This is the rear shell of a small drone camera; a front plate of 58.6 × 45.6 mm closes it, and four posts on the plate reach the circuit board's front face and take the screws. Distances run back from that joint and from the plate's centre, seen from behind. The circuit board's rear face is 10.1 mm back and must be clamped at four points, 24 mm to each side, 17.5 mm up and 13 mm down, by 1.7 × 8 mm screws that need 5.6 mm of grip beyond the 1 mm board. Two 8 mm buttons leave through the bottom, 17.3 mm to each side and 8.1 mm back. A micro SD card enters from the right, 11 mm back, between 8 mm up and 4 mm down. A 2.5 mm jack faces rearward, 17 mm right and 13.9 mm up. The camera slides into a holder 59.7 mm wide, 46.9 mm high and 18.7 mm deep, of which the plate takes 1.2 mm. 100,000 a year.

An ABS tub 17.4 mm deep fills the holder's room and, with the plate, makes a camera 18.6 mm thick. Its walls are 1.3 mm, with 0.6° of draft toward the back.

Four hollow bosses run from the back wall to the board and press it against the front plate's posts, so the same screws clamp the board and close the camera. The screw heads sink into 3.6 mm wells and stop 1.4 mm short of the board, which leaves the 8 mm screw its 5.6 mm of grip.

The buttons pass through 8.3 mm holes. The card's slot is 1.6 mm high and 12 mm long, and a 5 mm hole opens onto the jack. Wells and jack hole lie along the mould's pull; one slide forms the button holes and another the card slot.

The model, in OpenSCAD:

```openscad
// Camera case, placed as in the craft: x runs to the right, y to the back and z down.
//
// The joint with the front plate lies at y = -30.6 and the plate's centre at x = 0, z = 146.9. CAMERA_TOP, the highest z, is the camera's bottom in flight.

$fn = 96;
eps = 0.01;

DRAFT = 0.6;
CAMERA = [58.6, 18.6, 45.6];
CAMERA_Y = -22.5;
CAMERA_Z = 146.9;
CAMERA_WALL = 1.3;
FRONT_T = 1.2;
CAMERA_FACE = CAMERA_Y - CAMERA[1] / 2;
CAMERA_BACK = CAMERA_Y + CAMERA[1] / 2;
CAMERA_TOP = CAMERA_Z + CAMERA[2] / 2;
CORNER_R = 3;
KEYS = [-17.3, 17.3];
KEY_D = 8;
MODULE_Y = -21.5;
CAMERA_SCREWS = [for (x = [-24, 24], z = [-17.5, 13]) [x, CAMERA_Z + z]];
LEAD_AT = [17, 133];

function lean(height, draft = DRAFT) = abs(height) * tan(draft);

// A post of diameter d at y0 that thins toward y1; with a negative draft it thickens.
module y_peg(at, d, y0, y1, draft = DRAFT) {
    translate([at[0], y0, at[1]])
        rotate([-90, 0, 0])
            cylinder(h = y1 - y0, r1 = d / 2, r2 = d / 2 - lean(y1 - y0, draft));
}

// The tub's drafted body, drawn in by inset and lengthened at the open front by over.
module camera_tub(inset = 0, over = 0) {
    hull()
        for (sx = [-1, 1], sz = [-1, 1])
            y_peg([sx * (CAMERA[0] / 2 - CORNER_R), CAMERA_Z + sz * (CAMERA[2] / 2 - CORNER_R)],
                  2 * (CORNER_R - inset + lean(over)),
                  CAMERA_FACE + FRONT_T - over, CAMERA_BACK - inset);
}

module key_holes() {
    for (x = KEYS)
        translate([x, CAMERA_Y, CAMERA_TOP - CAMERA_WALL - 0.6])
            cylinder(h = CAMERA_WALL + 2, d = KEY_D + 0.3);
}

// for a micro SD card
module card_slot() {
    translate([CAMERA[0] / 2 - CAMERA_WALL - 0.6, MODULE_Y + 1.1, CAMERA_Z - 8])
        cube([CAMERA_WALL + 2, 1.6, 12]);
}

difference() {
    union() {
        difference() {
            camera_tub();
            camera_tub(CAMERA_WALL, eps);
        }
        for (at = CAMERA_SCREWS)
            y_peg(at, 5.6, MODULE_Y + 1, CAMERA_BACK - 0.5, 0.01 - DRAFT);
    }
    for (at = CAMERA_SCREWS) {
        y_peg(at, 3.6, MODULE_Y + 2.4, CAMERA_BACK + 1, -DRAFT);
        y_peg(at, 2, MODULE_Y, CAMERA_BACK + 1, 0);
    }
    key_holes();
    card_slot();
    y_peg(LEAD_AT, 5, CAMERA_BACK - 3, CAMERA_BACK + 1, 0);
}
```
